Three silicone leads leave a drone motor under its rim. This part must keep a pull of 20 N on them away from their solder joints, and cover those joints from below. Measure from the motor's axis, with y along the leads, and from the arm's flat face up.

- It lies against the motor's underside at height 1.7 mm; part and screw heads must stay above the arm
- Two M2 screws at x = ±6.8, y = 14.4 mm, with heads 4 mm across and 0.5 mm high
- Leads in their soft sleeve: 8.5 mm wide, 3.1 mm thick; the rim's underside above them is at 4.4 mm, from y = 20 to about 22.6 mm
- Sleeved joints: y = 13 to 18.5 mm
- Mounting lobes of 2.8 mm radius stand at x = ±8.84, y = 8.84 mm
- Nothing beyond 26 mm from the axis
- 3,000 a year

Between the motor's underside and the arm there is 1.7 mm. A flat 1 mm plate and a 0.5 mm screw head use 1.5 mm of it, so no bend or rib fits, and none is needed. The plate closes the lead outlet to 4.4 - 1.7 = 2.7 mm, which squeezes the 3.1 mm bundle by 0.4 mm. Whether that holds 20 N has to be tested.

It is laser-cut from 5052-H32 sheet, which needs no tool of its own, then tumbled so that no burr cuts the silicone, and black anodised.

The plate runs from y = 12.1 to 22.7 mm, past both ends of the joints and out to the rim. Its front corners are rounded at 2.3 mm about the screws, which clears the mounting lobes by 0.8 mm. The rear corners have a 5 mm radius. Holes of 2.4 mm give the M2 screws some play.

The part in CadQuery (millimetres):

```python
"""Lead clamp. Flat plate, with its two screws on the x axis; either face may be up."""

import cadquery as cq

CLAMP_T = 1
CLAMP_X = 6.8
CLAMP_R = 2.3
CLAMP_HOLE = 2.4
CLAMP_L, CLAMP_REAR_R = 10.6, 5

result = (
    cq.Workplane("XY", origin=(0, CLAMP_L / 2 - CLAMP_R, 0))
    .box(2 * (CLAMP_X + CLAMP_R), CLAMP_L, CLAMP_T, centered=(True, True, False))
    .edges("|Z and <Y")
    .fillet(CLAMP_R)
    .edges("|Z and >Y")
    .fillet(CLAMP_REAR_R)
    .cut(
        cq.Workplane("XY")
        .pushPoints([(-CLAMP_X, 0), (CLAMP_X, 0)])
        .circle(CLAMP_HOLE / 2)
        .extrude(CLAMP_T)
    )
)
```
